Design the vertical slide of a filling robot's head; 100 a year. It links guide and ball nut to a tool hung below them. Datum: lower end, mid-width, face toward the guide; millimetres.

- Two guide blocks, 42 long, centres 145 and 189 up, each with M3 holes 20 apart vertically, 25 across.
- Ball screw, 12 diameter, axis 27 ahead. Its nut housing, 54 wide, starts 150 up and sits 8 ahead, M4 at 156 and 174 up, 21.5 each side. The nut, 24 diameter, hangs 5 lower.
- Stop pin, 6 mm, 165 up, 23.5 right, pointing back.
- Upper end, 211 up: 2 beyond the top of the travel it meets a rubber buffer, 15 diameter, 23 right and 4 ahead.
- Sensor flag: M3 at 189.5 and 203.5 up, 18 left.
- Foot below: M4 screws 18 each side, 4 ahead, and 24 each side, 29 ahead; 4 mm pins 24 each side, 16 ahead.

The head's cover leaves 83 of width and 50 ahead. The tool's 5 kg acts 112 ahead, and the tip must not nod.

The tool's moment, 49 N x 112 mm = 5.5 N m, bends the 124 mm that hang below the lower guide block. An 8 mm plate 58 mm wide has 2475 mm⁴. It would tilt 0.004 rad and drop the tool 0.45 mm.

So I make the lower part a channel, with flanges 10 mm wide and 26 mm deep on both sides of the screw. That gives about 103 000 mm⁴, and the drop falls to about 0.01 mm. The 38 mm between the flanges clears the nut. They end 149.5 mm up, 0.5 mm below the nut's housing, and give the foot wide-set screws and pins.

The slide is 211 mm long, milled from 6061: channel and counterbores first, then the threads from the back, with the end reamed and tapped in a jig. The guide's screw heads are sunk so that the housing can lie flat over them. The slide is anodised with its reamed holes plugged, and only then is the stop pin pressed through the plate.

The model, in build123d:

```python
"""Z slide."""

import math
from collections import namedtuple
from functools import cache
from build123d import *

HEAD_X = -25
SLIDE_Z = 445
BEAM_BACK = 56
W_SEAT = 13
W_BLOCK = 29
W_TOP = 37
Guide = namedtuple("Guide", "rail_w rail_h pitch height block_l block_w block_u holes")
MGN15 = Guide(15, 10, 40, 16, 42, 32, 22, (20, 25))
CARRIAGE_HALF = 43
SENSOR_V = 22
FLAG_T = 1
W_ARM = 63
PLATE_T = 8
BACK_Y = BEAM_BACK - W_ARM
Z_MID, Z_SEAT_Y = 440, BACK_Y - PLATE_T
SLIDE_HALF, SLIDE_BACK = 29, Z_SEAT_Y - (W_BLOCK - W_SEAT)
SLIDE_FRONT, SLIDE_TOP = SLIDE_BACK - PLATE_T, SLIDE_Z + CARRIAGE_HALF + 1
FLANGE_T, FLANGE_DEPTH = 10, 26  # the slide is a channel up to the nut housing
HOUSING_Z = 428
Z_SENSOR_X = -28
Z_STOP_X = 25.5
FOOT_Z = 266
FOOT_T = 12
PITCH = {3: 0.5, 4: 0.7, 5: 0.8, 6: 1.0}
CLEARANCE = {3: 3.4, 4: 4.5, 5: 5.5, 6: 6.6}
COUNTERBORE = {3: 6.2, 4: 7.8, 5: 9.5, 6: 11}
RUN_OUT = {3: 1, 4: 1.5, 5: 1.6, 6: 2}
HEAD = {"ISO4762": {3: (5.5, 3, 2.5), 4: (7, 4, 3), 5: (8.5, 5, 4), 6: (10, 6, 5)},
        "ISO7380": {3: (5.7, 1.65, 2), 4: (7.6, 2.2, 2.5)},
        "ISO10642": {3: (6.72, 1.86, 2), 5: (11.2, 3.1, 3)}}
FIT = 0.02
LEAD_IN = 0.3
DRILL_POINT = 140
ORIGIN = Location()
CUT = Mode.SUBTRACT
WAY = {"+X": (1, 0, 0), "-X": (-1, 0, 0), "+Y": (0, 1, 0), "-Y": (0, -1, 0), "+Z": (0, 0, 1), "-Z": (0, 0, -1)}


def tan(degrees):
    return math.tan(math.radians(degrees))


def both(*values):
    return [sign * v for v in values for sign in (-1, 1)]


def grid(first, second):
    return [(a, b) for a in first for b in second]


def facing(way, point):
    """A place whose Z looks that way."""
    return Location(Plane(point, x_dir=(0, 1, 0) if way[1] == "X" else (1, 0, 0), z_dir=WAY[way]))


def on(way, level, points):
    """Places on the face that looks that way; points give the two other coordinates, in the order x, y, z."""
    k = "XYZ".index(way[1])
    return [facing(way, (*p[:k], level, *p[k:])) for p in points]


def block(x0, x1, y0, y1, z0, z1, mode=Mode.ADD):
    with Locations(((x0 + x1) / 2, (y0 + y1) / 2, (z0 + z1) / 2)):
        Box(abs(x1 - x0), abs(y1 - y0), abs(z1 - z0), mode=mode)


def prism(outline, z0, z1, at=(ORIGIN,), mode=Mode.ADD, taper=0):
    """An outline, extruded from z0 to z1 at each place."""
    faces = [place * Pos(0, 0, z0) * face for place in at for face in outline.faces()]
    extrude(faces, amount=z1 - z0, taper=taper, mode=mode)


def slot(length, width, turn=0):
    with BuildSketch() as s:
        SlotOverall(length, width, rotation=turn)
    return s.sketch


def hexagon(across_flats):
    with BuildSketch() as s:
        RegularPolygon(across_flats / 2, 6, major_radius=False)
    return s.sketch


def turned(profile, at=(ORIGIN,), mode=Mode.ADD):
    """A closed profile of (diameter, z) points, revolved about Z at each place."""
    solid = Solid.revolve(Face(Wire.make_polygon([(d / 2, 0, z) for d, z in profile])), 360, Axis.Z)
    with Locations(*at):
        add(solid, mode=mode)


def pointed(d, z, angle=DRILL_POINT):
    """The end of a drilled hole whose full diameter stops at z."""
    return [(d, z), (0, z - d / 2 / tan(angle / 2))]


def tapped(at, d, depth, through=False):
    core = d - PITCH[d]
    end = [(0, -depth)] if through else [(core, -depth), *pointed(core, -depth - RUN_OUT[d])]
    turned([(0, 0), (d, 0), (d, -depth), *end], at, CUT)


def reamed(at, d, depth, through=False, pilot=None):
    pilot = pilot or round(d) - 0.2
    end = [(d, -depth), (0, -depth)] if through else [(d, -depth), (pilot, -depth)] * (pilot < d) + pointed(pilot, -depth - 1)
    turned([(0, 0), (d + 2 * LEAD_IN, 0), (d, -LEAD_IN), *end], at, CUT)


def within(frame, places):
    return [frame * place for place in places]


class Screws:
    """A set of like screws. Each seat lies under a head, Z out of the work; grip is what the screw passes before its thread bites."""

    def __init__(self, standard, d, length, grip, seats):
        self.standard, self.d, self.length, self.grip, self.seats = standard, d, length, grip, seats
        self.bought = f"{standard} M{d}x{length}"

    def __len__(self):
        return len(self.seats)

    def places(self, piece=ORIGIN, down=0):
        return [piece.inverse() * seat * Pos(0, 0, -down) for seat in self.seats]

    def clear(self, piece=ORIGIN, sunk=0, reach=None):
        """Clearance holes in the piece that stands at that place, counterbored if the heads are sunk."""
        d, head, deep = CLEARANCE[self.d], HEAD[self.standard][self.d][0], reach or self.grip
        if self.standard == "ISO10642":
            mouth = [(0, 0), (head, 0), (d, (d - head) / 2)]
        else:
            mouth = [(0, sunk), (COUNTERBORE[self.d], sunk), (COUNTERBORE[self.d], 0), (d, 0)] if sunk else [(0, 0), (d, 0)]
        turned([*mouth, (d, -deep), (0, -deep)], self.places(piece), CUT)

    def tap(self, piece=ORIGIN, through=0):
        tapped(self.places(piece, self.grip), self.d, through or self.length - self.grip + RUN_OUT[self.d], bool(through))

    def copies(self, *frames):
        return [frame * seat * make_screw(self.standard, self.d, self.length) for frame in frames or (ORIGIN,) for seat in self.seats]


class Dowels:
    """Dowel pins across a joint. Each seat lies on the joint, Z away from the piece that the pin is pressed into."""

    def __init__(self, d, length, pressed, seats):
        self.d, self.length, self.pressed, self.reach, self.seats = d, length, pressed, length - pressed + 1, seats
        self.bought = f"ISO2338 {d}x{length}"

    def __len__(self):
        return len(self.seats)

    def press(self, piece=ORIGIN, through=0, to_the_point=False):
        d = self.d - FIT
        reamed(within(piece.inverse(), self.seats), d, through or self.pressed, bool(through), d if to_the_point else None)

    def slip(self, piece=ORIGIN, through=0, slotted=False):
        """Slotted is for pins that a jig has placed: the second runs in a slot, which takes up their pitch."""
        places, depth = [piece.inverse() * seat * Rot(180, 0, 0) for seat in self.seats], through or self.reach
        reamed(places[:1] if slotted else places, self.d + FIT, depth, bool(through))
        if slotted:
            outline, at = self.second_slot(piece)
            prism(outline, -depth, 0, [at], CUT)

    def second_slot(self, piece):
        first, second = within(piece.inverse(), self.seats)
        return slot(self.d + 1.5, self.d + FIT), Location(Plane(second.position, x_dir=second.position - first.position, z_dir=-second.z_axis.direction))

    def copies(self, *frames):
        return [frame * seat * Pos(0, 0, -self.pressed) * make_dowel(self.d, self.length) for frame in frames or (ORIGIN,) for seat in self.seats]


HEAD_AT = Pos(HEAD_X, 0, 0)
Z_AXIS = HEAD_AT * Location(Plane((0, Z_SEAT_Y + W_SEAT, Z_MID), x_dir=(0, 0, 1), z_dir=(0, -1, 0)))
Z_CAR = Z_AXIS * Pos(SLIDE_Z - Z_MID, 0)
SLIDE_AT = HEAD_AT * Pos(0, SLIDE_BACK, FOOT_Z + FOOT_T)
Z_FLAG = Z_CAR * Pos(0, -Z_SENSOR_X - SENSOR_V)
CAP, BUTTON, SUNK = "ISO4762", "ISO7380", "ISO10642"


def block_holes(guide):
    return grid(*[both(pitch / 2) for pitch in guide.holes])


def block_places(guide, lines):
    return on("+Z", W_BLOCK - guide.height, grid(both(guide.block_u), lines))


def block_screws(guide, lines):
    return Screws(CAP, 3, 8, 4.8, [place * Pos(*xy, guide.height + 4.8) for place in block_places(guide, lines) for xy in block_holes(guide)])


Z_BLOCK_SCREWS = block_screws(MGN15, [0])
FLAG_SCREWS = Screws(BUTTON, 3, 6, FLAG_T, on("+Z", W_TOP + FLAG_T, grid((22.5, 36.5), [SENSOR_V - 10])))


def head_on(way, level, points):
    return within(HEAD_AT, on(way, level, points))


HOUSING_SCREWS = Screws(CAP, 4, 30, 24, head_on("-Y", SLIDE_FRONT - 24, grid(both(21.5), (HOUSING_Z + 6, HOUSING_Z + 24))))
Z_STOP_PIN = Dowels(6, 20, PLATE_T, head_on("+Y", SLIDE_BACK, [(Z_STOP_X - 2, SLIDE_Z - 2)]))
SLIDE_FOOT_HOLES = grid(both(18), [SLIDE_BACK - PLATE_T / 2]) + grid(both(SLIDE_HALF - FLANGE_T / 2), [SLIDE_FRONT - FLANGE_DEPTH + 5])
SLIDE_FOOT_SCREWS = Screws(CAP, 4, 16, 7.5, head_on("-Z", FOOT_Z + FOOT_T - 7.5, SLIDE_FOOT_HOLES))
SLIDE_FOOT_DOWELS = Dowels(4, 14, 8, head_on("-Z", FOOT_Z + FOOT_T, grid(both(SLIDE_HALF - FLANGE_T / 2), [SLIDE_FRONT - 8])))


@cache
def make_z_slide():
    with BuildPart() as p:
        block(-SLIDE_HALF, SLIDE_HALF, -PLATE_T, 0, 0, SLIDE_TOP - FOOT_Z - FOOT_T)
        for side in (-1, 1):
            block(side * (SLIDE_HALF - FLANGE_T), side * SLIDE_HALF, -PLATE_T - FLANGE_DEPTH, -PLATE_T, 0, HOUSING_Z - 0.5 - FOOT_Z - FOOT_T)
        Z_BLOCK_SCREWS.clear(Z_CAR.inverse() * SLIDE_AT, sunk=PLATE_T - Z_BLOCK_SCREWS.grip)
        FLAG_SCREWS.tap(Z_FLAG.inverse() * SLIDE_AT, through=PLATE_T)
        HOUSING_SCREWS.tap(SLIDE_AT, through=PLATE_T)
        Z_STOP_PIN.press(SLIDE_AT, through=PLATE_T)
        SLIDE_FOOT_SCREWS.tap(SLIDE_AT)
        SLIDE_FOOT_DOWELS.press(SLIDE_AT, to_the_point=True)
    return p.part


@cache
def make_screw(standard, d, length):
    head, high, key = HEAD[standard][d]
    shank = [(0, -length), (0.77 * d, -length), (d, 0.12 * d - length)]
    top = {CAP: [(d, 0), (head, 0), (head, 0.9 * high), (0.9 * head, high), (0, high)],
           BUTTON: [(d, 0), (head, 0), (head, 0.15 * high), (0.85 * head, 0.6 * high), (0.55 * head, high), (0, high)],
           SUNK: [(d, -high), (head, 0), (0, 0)]}[standard]
    with BuildPart() as p:
        turned(shank + top)
        prism(hexagon(key), top[-1][1], top[-1][1] - 0.55 * high, mode=CUT)
    return p.part


@cache
def make_dowel(d, length):
    with BuildPart() as p:
        turned([(0, 0), (0.8 * d, 0), (d, 0.1 * d), (d, length - 0.1 * d), (0.8 * d, length), (0, length)])
    return p.part


result = make_z_slide()
```
